A servo motor's brake and resolver stand behind its rear housing and need a cover that keeps out water and knocks. Distances run rearward from the housing's face; the shaft axis is the centre.

Inside it must clear:
- a collar 69.5 mm across, to 18 mm;
- the brake, 66 mm across, to 27.2 mm, with wires above it up to 34.5 mm from the axis;
- a clamp ring, 51 mm across, to 35 mm, its screws to 37.5 mm;
- the resolver, 34 mm across, to 45.4 mm, and a turning screw head to 49.2 mm.

It mates with:
- four M3 threads at (±24.5, ±36);
- a soft gasket that needs a gap of 1.0 mm.

Room outside: 80 mm square, 70 mm long. IP65, about 120 °C. The cover must be earthed through its joint and come off with hand tools. 4,000 a year.

The contents get narrower toward the rear, so the cover does too: a 76 mm barrel, then a cap that tapers from 66 to 52 mm. Such a stepped cup draws straight out of a die, and A380 die-cast with 2.5 mm walls needs no machining. Outer walls have 1.5° of draft.

Four low ribs reach out to 38.3 mm. The hollow under the top one gives the wires their lane.

Four feet, 1 mm high and 5.8 mm across, stand round the screw holes on a 2 mm flange. They take the screws' force, so the gasket is squeezed to its gap and no further. The paint is masked there and on the housing under them, so the bare feet earth the cover.

The cover ends 53 mm behind the housing. Inside, 1.3 mm remains behind the brake and again behind the turning screw. Four screws from the rear free it.

CAD program (FreeCAD, mm):

```python
"""Rear cover. z points to the rear and starts at the flange's front face, 1 mm behind the housing's face; y is up."""

import math
import FreeCAD as App
import Part
from FreeCAD import Vector

CLEAR = {2.5: 2.9, 3: 3.4}
SQUARE = 80
BARREL_D = 78.5
LAND_R = 2.5
BLEND_R = 1.5
LAND_DRAFT = 2
PAD_W = 55
PAD_R = 0.8
SIDE_W, SIDE_H = 32, 39.5
COVER_SCREW_X = 24.5
COVER_SCREW_Y = 36
GASKET_GAP = 1
COVER_FOOT_D = 5.8
COVER_L = 30
COVER_FLANGE_T = 2
COVER_D, RIB_W, RIB_H, RIB_R, RIB_SLOPE, COVER_DRAFT, COVER_EDGE_R = 76, 27.5, 38.3, 4, 20, 1.5, 2
COVER_WALL = 2.5
CAP_D, CAP_END_D, CAP_L, CAP_R = 66, 52, 22, 4  # cap over the resolver
Z = Vector(0, 0, 1)


def corners(x, y):
    return [(x, y), (-x, y), (-x, -y), (x, -y)]


COVER_SCREWS = corners(COVER_SCREW_X, COVER_SCREW_Y)


def polar(centre, radius, angle):
    a = math.radians(angle)
    return centre + Vector(radius * math.cos(a), radius * math.sin(a), 0)


def outline(barrel_d, upright, level, thickness, slope=LAND_DRAFT):
    """A housing's outline: a barrel with four lands. upright and level: (width, height, corner radius)."""
    lands = []
    for angle, (width, height, radius) in zip((0, 90, 180, 270), (upright, level) * 2):
        foot, rise = height / 2, height / 2 * math.tan(math.radians(slope))
        points = [
            Vector(width / 2, height, 0),
            Vector(-width / 2, height, 0),
            Vector(-width / 2 - rise, foot, 0),
            Vector(width / 2 + rise, foot, 0),
        ]
        land = Part.Face(Part.makePolygon(points + points[:1])).extrude(Z * thickness)
        outer = [
            e for e in land.Edges
            if e.CenterOfMass.y > height - 1e-3 and abs(e.CenterOfMass.z - thickness / 2) < 1e-3
        ]
        land = land.makeFillet(radius, outer)
        lands.append(land.rotated(Vector(0, 0, 0), Z, angle))
    return Part.makeCylinder(barrel_d / 2, thickness).multiFuse(lands).removeSplitter()


PAD_LAND = (PAD_W, SQUARE / 2, PAD_R)
SIDE_LAND = (SIDE_W, SIDE_H, LAND_R)


def cover_outline(wall=0.0, z=0.0):
    """The barrel with four ribs, set in by wall, as a wire at height z."""
    axis = Vector(0, 0, z)
    barrel_r, rib_r, blend_r = COVER_D / 2 - wall, RIB_R - wall, BLEND_R + wall

    # centre of the rib's corner arc
    corner = Vector(RIB_W / 2 - RIB_R * math.tan(math.radians(45 - RIB_SLOPE / 2)), RIB_H - RIB_R, z)

    # centre of the blend between the rib's side and the barrel
    slope = math.radians(RIB_SLOPE)
    side = Vector(math.sin(slope), -math.cos(slope), 0)
    start = polar(corner, RIB_R + BLEND_R, RIB_SLOPE)
    along = start.x * side.x + start.y * side.y
    reach = COVER_D / 2 + BLEND_R
    run = -along - math.sqrt(along**2 - start.x**2 - start.y**2 + reach**2)
    blend = start + side * run
    blend_angle = math.degrees(math.atan2(blend.y, blend.x))

    right = [
        polar(axis, barrel_r, blend_angle),
        polar(blend, blend_r, 180 + (RIB_SLOPE + blend_angle) / 2),
        polar(blend, blend_r, 180 + RIB_SLOPE),
        polar(corner, rib_r, RIB_SLOPE),
        polar(corner, rib_r, (RIB_SLOPE + 90) / 2),
        polar(corner, rib_r, 90),
    ]
    left = [Vector(-p.x, p.y, p.z) for p in reversed(right)]
    barrel = [polar(axis, barrel_r, 135), polar(axis, barrel_r, blend_angle + 90)]

    edges = []
    for angle in (0, 90, 180, 270):
        turn = App.Rotation(Z, angle)
        p = [turn.multVec(q) for q in right + left + barrel]
        edges += [
            Part.Arc(p[0], p[1], p[2]).toShape(),
            Part.LineSegment(p[2], p[3]).toShape(),
            Part.Arc(p[3], p[4], p[5]).toShape(),
            Part.LineSegment(p[5], p[6]).toShape(),
            Part.Arc(p[6], p[7], p[8]).toShape(),
            Part.LineSegment(p[8], p[9]).toShape(),
            Part.Arc(p[9], p[10], p[11]).toShape(),
            Part.Arc(p[11], p[12], p[13]).toShape(),
        ]
    return Part.Wire(edges)


def cover_body(wall=0.0):
    """The cover's outside, or with wall the room in it."""
    shoulder, root = COVER_L - wall, CAP_D / 2 - wall * 0.7
    inset = shoulder * math.tan(math.radians(COVER_DRAFT))
    body = Part.makeLoft([cover_outline(wall), cover_outline(wall + inset, shoulder)], True, True)
    rim = [e for e in body.Edges if e.CenterOfMass.z > shoulder - 1e-3]
    body = body.makeFillet(COVER_EDGE_R - wall / 2, rim)

    cap = Part.makeCone(root, CAP_END_D / 2 - wall * 0.7, CAP_L, Vector(0, 0, shoulder))
    body = body.fuse(cap).removeSplitter()
    end = [e for e in body.Edges if e.CenterOfMass.z > shoulder + CAP_L - 1e-3]
    body = body.makeFillet(CAP_R - wall, end)
    foot = [e for e in body.Edges if isinstance(e.Curve, Part.Circle) and abs(e.Curve.Radius - root) < 1e-4]
    return body.makeFillet(1 + wall, foot)


cover = outline(BARREL_D, PAD_LAND, SIDE_LAND, COVER_FLANGE_T)
cover = cover.fuse(cover_body()).removeSplitter()
cover = cover.cut(cover_body(COVER_WALL))

# feet take the screws' force and set the gasket's squeeze
foot_end_r = COVER_FOOT_D / 2 - GASKET_GAP * math.tan(math.radians(3))
feet = [
    Part.makeCone(foot_end_r, COVER_FOOT_D / 2, GASKET_GAP, Vector(x, y, -GASKET_GAP))
    for x, y in COVER_SCREWS
]
cover = cover.multiFuse(feet).removeSplitter()

for x, y in COVER_SCREWS:
    cover = cover.cut(Part.makeCylinder(CLEAR[3] / 2, COVER_FLANGE_T + GASKET_GAP, Vector(x, y, -GASKET_GAP)))

result = cover.removeSplitter()
Part.show(result)
```
